This panel hides the wheel nut and gives the drive wheel its face. Dealers pull it off to reach the nut, so it must snap on and survive removal.

Datum: the wheel's inner edge, z=0, outward positive. The wheel's recess has its floor at z=21 and its mouth at z=32. Its outline has six spokes: tips at radius 87.6, gaps at 73.3, with 1.2 mm rounding at the floor. At 0°, 120° and 240° the floor has slots 8 mm wide, from radius 77 to 79.8. Inside each slot is a ledge whose outer face is at radius 76.8 and whose underside is at z=8. The shaft ends at z=28, and its nut is 15 mm over corners.

It carries no load but brushes against hedges and kerbs, in sun and mud. Quantity: 120,000 a year.

ASA keeps its colour outdoors, and one moulding can include its own fastening. The wall is 2.2 mm.

The face is dished by about 7 mm, so kerbs meet the tyre before most of it. A hexagonal hub rises to z=33.5, and its inside clears the shaft's end by 3.3 mm. Six scoops and six radial slots break up the face.

Three of the slots have a second job. Each hook stands at a slot's outer end, so the mould reaches its barb through the slot and needs no slide. A hook is 1.8 mm thick at its root and 13.5 mm long to the barb. It bends 0.7 mm on the way in, a strain of 1.5 x 1.8 x 0.7 / 13.5² = 1.0 %, and then holds the ledge by 0.5 mm. A square catch would lock under a pull, and the hooks would break before they let go. So the catch slopes at 45°, from z=8.05 at the hook's inner face to z=7.35 at the barb's tip, which keeps the 0.5 mm hold. Under a pull this slope bends the hook by the same 0.7 mm, at the same strain. With a modulus of about 2000 MPa for ASA, that takes 2000 x 7.4 x 1.8³ x 0.7 / (4 x 13.5³) = 6 N. At a friction of 0.4 a hook then lets go at 6 x 1.4 / 0.6 = 14 N, and all three at 42 N. At a sharp root, bending could start a crack. So the hooks' sides and outer face flare by 0.25 mm into the foot, in two flats that follow a round and leave no corner that turns by more than about 30°. The wheel's slot leaves 0.3 mm at each side of a hook, so 0.05 mm remains beside the flare. Removal still needs a test.

The foot's edge is chamfered 0.9 mm to clear the rounding in the recess.

CAD program (build123d, mm):

```python
"""Wheel cover."""

import math
from build123d import *

DRAFT = 1
COVE = 1.2
GATE_ROOM = 0.4  # a gated edge stands back by this, for the gate's vestige
PLAY = 0.15
TYRE_W = 32
SPOKES = 6
WEB_Z = 21
SLOT_R, SLOT_W, HOOK_Z, HOOK_BARB = (44, 77), 10, 8, 0.6
HOOK_W, HOOK_LEAN, COVER_FOOT = 7.4, 3.5, 0.9  # the foot's chamfer clears the wheel's fillet
HOOK_ROOT = [(0, 0.25), (0.09, 0.09), (0.25, 0)]  # out from the hook, down from the foot: two flats that follow a round


def tan(degrees):
    return math.tan(math.radians(degrees))


def polar(r, degrees):
    return r * math.cos(math.radians(degrees)), r * math.sin(math.radians(degrees))


def rect(x0, x1, y0, y1, r=0):
    return [(x0, y0, r), (x1, y0, r), (x1, y1, r), (x0, y1, r)]


def outline(points, z=0, grow=0):
    """A closed wire of lines and tangent arcs at height z, grown outward by so much."""
    flat = [Vector(p[0], p[1], z) for p in points]
    sense = math.copysign(1, sum(a.cross(b).Z for a, b in zip(flat, flat[1:] + flat[:1])))
    bends = []
    for before, here, after, point in zip(flat[-1:] + flat[:-1], flat, flat[1:] + flat[:1], points):
        a, b = (here - before).normalized(), (after - here).normalized()
        half = tan(a.get_angle(b) / 2)
        corner = here + Vector(a.Y + b.Y, -a.X - b.X) * (sense * grow / (1 + a.dot(b)))
        radius = min(point[2], 0.46 * min((here - before).length, (after - here).length) / half) if len(point) > 2 else 0
        reach = radius and half * max(radius + grow * math.copysign(1, sense * a.cross(b).Z), 0.3)
        bends.append((corner - a * reach, a, corner + b * reach))
    edges = []
    for (start, way, end), following in zip(bends, bends[1:] + bends[:1]):
        if start != end:
            edges.append(Edge.make_tangent_arc(start, way, end))
        edges.append(Edge.make_line(end, following[0]))
    return Wire(edges)


def block(points, z0, z1, draft=DRAFT, grow=0, on=Plane.XY):
    """An outline extruded from z0 to z1, narrowing by the draft."""
    if not draft:
        return on * Solid.extrude(Face(outline(points, z0, grow)), (0, 0, z1 - z0))
    return on * Solid.make_loft([outline(points, z0, grow), outline(points, z1, grow - abs(z1 - z0) * tan(draft))], ruled=True)


def turned(profile):
    """A profile of corners (r, z, radius) revolved about z."""
    return Solid.revolve(Plane.XZ * Face(outline(profile)), 360, Axis.Z)


def hexagon(across, r=0):
    return [(*polar(across / math.sqrt(3), 60 * k), r) for k in range(6)]


def edges_at(shape, z):
    return [e for e in shape.edges() if all(abs((e @ t).Z - z) < 0.01 for t in (0, 0.5, 1))]


def cut(*shapes):
    add(shapes, mode=Mode.SUBTRACT)


def keep(shape):
    add(shape, mode=Mode.INTERSECT)


SIDE, REAR = Plane.YZ, Plane.XZ


def star(short=0):
    """The wheel cover's outline: six spokes with notches between them."""
    sector = ((86.3 - short, -12, 2), (88.2 - short, 0, 85), (86.3 - short, 12, 2), (74.5, 18.5, 3), (74.5, 41.5, 3))
    return [(*polar(r, angle + 360 * k / SPOKES), radius) for k in range(SPOKES) for r, angle, radius in sector]


def cover_face(wall):
    """The wheel cover's dished face with its hub, scoops and slots; with a wall, the room behind it. Inside corners are rounded along the dish, in the hub and on the scoops' floors."""
    scoop, floor, hub_z = [(52, -11, 4), (95, -33), (95, 33), (52, 11, 4)], 24 - wall, TYRE_W + 1.5 - wall
    pocket = block(scoop, floor, TYRE_W + 2, -32, wall * 0.55 - 3)
    with BuildPart() as face:
        def dish():
            return face.faces().filter_by(GeomType.CONE).sort_by(SortBy.AREA)[-1]
        add(turned([(0, WEB_Z), (92, WEB_Z), (92, TYRE_W + 0.6 - wall), (24.4, 25.4 - wall), (0, 25.4 - wall)]))
        add(Solid.make_loft([outline(hexagon(size, r), z, -wall * 0.45) for size, r, z in ((60, 18, 25 - wall), (41, 12, hub_z))], ruled=True))
        hub = face.edges(Select.LAST)
        fillet(edges_at(face.part, hub_z) if wall else [e for e in dish().edges() if e in hub and e.length < 90], COVE)
        with PolarLocations(0, SPOKES, 30):
            cut(pocket if wall else pocket.fillet(COVE, edges_at(pocket, floor)))
        with PolarLocations(0, SPOKES):
            cut(block(rect(SLOT_R[0], SLOT_R[1] + 0.1, -SLOT_W / 2, SLOT_W / 2, 1), WEB_Z, TYRE_W + 2, -18, wall * 1.05))
        keep(block(star(GATE_ROOM), WEB_Z, TYRE_W + 2, DRAFT, -wall))
        if wall:
            fillet([e for e in dish().edges() if 36 < math.hypot((e @ 0.5).X, (e @ 0.5).Y) and sum(e in f.edges() for f in face.faces()) == 2], wall / 2)
    return face.part


r, catch = SLOT_R[1], HOOK_Z - PLAY
# The catch slopes at 45 degrees, so that a pull frees it; it passes the ledge's edge at z = catch
hook = [(r + 0.1, WEB_Z), (r, catch + 0.2), (r - HOOK_BARB - 0.1, catch + 0.1 - HOOK_BARB), (r - HOOK_BARB - 0.1, catch - 0.6), (r + 0.7, catch - 3.4), (r + 1.5, catch - 3.4),
        *((r + 1.9 + out, WEB_Z - down) for out, down in HOOK_ROOT)]
half = [(HOOK_W / 2 - (WEB_Z - catch + 4) * tan(HOOK_LEAN), catch - 4), *((HOOK_W / 2 + out, WEB_Z - down) for out, down in HOOK_ROOT)]
width = [*half, *((-y, z) for y, z in reversed(half))]  # the hook seen along the radius
with BuildPart() as cover:
    add(cover_face(0))
    chamfer(cover.faces().sort_by(Axis.Z)[0].outer_wire().edges(), COVER_FOOT)
    cut(cover_face(2.2))
    with PolarLocations(0, 3):
        add(block(hook, -4, 4, 0, on=REAR) & block(width, r - 3, r + 4, 0, on=SIDE))

result = cover.part
```
